A wheel carries cartons anticlockwise round an upright axis. From the station that folds their bottom lids (45°) to the discharge belt (270°), they slide on this plate.

- Datum: the wheel's axis and the plate's top face.
- Cartons: 25 mm radially (265 to 290 mm from the axis), 50 mm along the path, up to 0.5 kg.
- The folder needs 28 mm clear beside its centreline. Lids may arrive slightly open.
- At 90° a tucker rises through the plate: 263 to 275 mm from the axis, 48 mm wide.
- Discharge belt: it turns round an axis 365 mm out and 27 mm down, at an outside radius of 27 mm.
- Supports, 16 mm in diameter: at radius 272 mm, every 45° from 67.5° to 247.5°; one at radius 315 mm, 270°. Their height is free.
- Card must not catch. 40 a year.

Card slides on this face all day, so it is 304 sheet, laser-cut and then polished. The plate is an arc from 258 to 286 mm radius, under most of the carton's 25 mm.

It starts at 51.2°, which puts its first edge 28 mm from the folder's centreline. A ramp is ground there, 4 mm deep at 10° and about 23 mm long, so a lid that hangs a little open is pressed shut instead of caught. The 5 mm thickness leaves 1 mm at the ramp's tip and takes countersunk M5 heads, which lie flush with the sliding face.

At 90° a notch 52 mm wide, open to the inner edge, reaches out to 276 mm. It clears the tucker by 2 mm at its sides and 1 mm in front, and leaves a strip about 10 mm wide for the carton to ride on.

At 270° a tongue 60 mm wide runs out to 347 mm. It reaches over the belt's curve with 1.4 mm to spare, so the carton has only 18 mm to cross.

Two more edges face the oncoming cartons, and would catch card if they were left square: the notch's far side, where a lid may spring open once the tucker has dropped, and the tongue's near side, which meets the outer 4 mm of the carton that overhang the arc. So each has a ramp 2 mm deep at 10°, about 11 mm long, ground into its top like the first. The notch's ramp stops at 276 mm, which leaves the strip whole. The tongue's starts 284 mm out, just inside the arc's edge there, and runs on to the tip, so that no step faces a carton on its way to the belt.

CAD program (build123d, mm):

```python
"""Slide plate. Carries the cartons from the bottom folder to the discharge belt."""

import math
from build123d import *

SLIDE_T = 5
SLIDE_R = (258, 286)
POCKETS = 8
WHEEL_R = 290
STEP = 360 / POCKETS
SLIDE_PILLAR_R = 272
ARC_PILLAR_R = 315
ARC_ANGLES = [STEP / 2 + k * STEP for k in range(6)]
SLIDE_START, SLIDE_RAMP, SLIDE_TONGUE = 28, (4, 10), (347, 60)  # the ramp: depth and angle
LID_CLEAR = math.degrees(math.asin(SLIDE_START / SLIDE_R[0]))  # each side of a folder, for the swinging lid
SLIDE_FIRST = STEP + LID_CLEAR
EDGE_RAMP = (2, 10)  # likewise, where the notch ends and the tongue begins
BOTTOM_FOLD, BOTTOM_TUCK, LOAD, TOP_FOLD, TOP_SET, DISCHARGE = (k * STEP for k in range(1, 7))
TUCK_PAD, TUCK_PAD_R = (12, 48, 10), 263
CLEAR = {3: 3.4, 4: 4.5, 5: 5.5, 6: 6.6, 8: 9, 10: 11, 12: 13.5}
UP = (0, 0, 1)
DOWN = (0, 0, -1)
UNDER = (Align.CENTER, Align.CENTER, Align.MAX)
CUT = Mode.SUBTRACT


def frame(at, z=UP, x=None):
    return Location(Plane(origin=at, z_dir=z, x_dir=x))


def polar(r, angle):
    return r * math.cos(math.radians(angle)), r * math.sin(math.radians(angle))


def level(spots, z):
    return [(x, y, z) for x, y in spots]


SLIDE_PILLARS = [polar(SLIDE_PILLAR_R, a) for a in ARC_ANGLES[1:]] + [polar(ARC_PILLAR_R, DISCHARGE)]


def block(x, y, z, mode=Mode.ADD):
    """A box between two values on each axis."""
    with Locations((min(x), min(y), min(z))):
        Box(abs(x[1] - x[0]), abs(y[1] - y[0]), abs(z[1] - z[0]), align=Align.MIN, mode=mode)


def drill(spots, face, d, depth, lead=0):
    """Holes at spots on a face that looks toward `face`; lead chamfers their mouths."""
    with Locations(*[frame(at, face) for at in spots]):
        Cylinder(d / 2, depth, align=UNDER, mode=CUT)
        if lead:
            Cone(d / 2, d / 2 + lead, lead, align=UNDER, mode=CUT)


def countersink(spots, face, m, depth):
    drill(spots, face, CLEAR[m], depth, lead=(2.24 * m - CLEAR[m]) / 2)


def outline(points, plane=Plane.XY, radius=0):
    """Corners take `radius`, or their own as a third value."""
    with BuildSketch(plane) as sketch:
        with BuildLine():
            Polyline(*[p[:2] for p in points], close=True)
        make_face()
        for x, y, r, *_ in [(*p, radius) for p in points]:
            if r:
                fillet(sketch.vertices().sort_by_distance((x, y, 0))[0], r)
    return sketch.sketch


def arc_band(radii, angles):
    with BuildSketch() as band:
        with BuildLine():
            for r in radii:
                CenterArc((0, 0), r, angles[0], angles[1] - angles[0])
            for a in angles:
                Line(polar(radii[0], a), polar(radii[1], a))
        make_face()
    return band.sketch


def ramp(angle, way, start=0, size=SLIDE_RAMP, radii=(0, WHEEL_R)):
    """At an edge that meets the cartons: it presses a lid that isn't quite shut. way: 1 if the plate lies anticlockwise from there; start: how far the edge lies anticlockwise of the angle, in mm."""
    drop, slope = size
    wedge = [(start, -drop), (start + way * drop / math.tan(math.radians(slope)), 0), (start, 0)]
    extrude(outline(wedge, Plane.YZ.rotated((0, 0, angle)).offset(radii[0])), radii[1] - radii[0], dir=(*polar(1, angle), 0), mode=CUT)


reach, width = SLIDE_TONGUE
with BuildPart() as part:
    extrude(arc_band(SLIDE_R, (SLIDE_FIRST, DISCHARGE)), SLIDE_T, dir=DOWN)
    ramp(SLIDE_FIRST, 1)
    block((-width / 2, width / 2), (-reach, -SLIDE_R[0]), (-SLIDE_T, 0))
    block((-TUCK_PAD[1] / 2 - 2, TUCK_PAD[1] / 2 + 2), (SLIDE_R[0] - 10, TUCK_PAD_R + TUCK_PAD[0] + 1), (-SLIDE_T, 0), CUT)  # the tucker rises here
    ramp(BOTTOM_TUCK, 1, TUCK_PAD[1] / 2 + 2, EDGE_RAMP, (0, TUCK_PAD_R + TUCK_PAD[0] + 1))  # the notch's far side
    ramp(DISCHARGE, 1, -width / 2, EDGE_RAMP, (SLIDE_R[1] - 2, reach))  # the tongue's near side, from just inside the arc's edge
    countersink(level(SLIDE_PILLARS, 0), UP, 5, SLIDE_T)

result = part.part
```
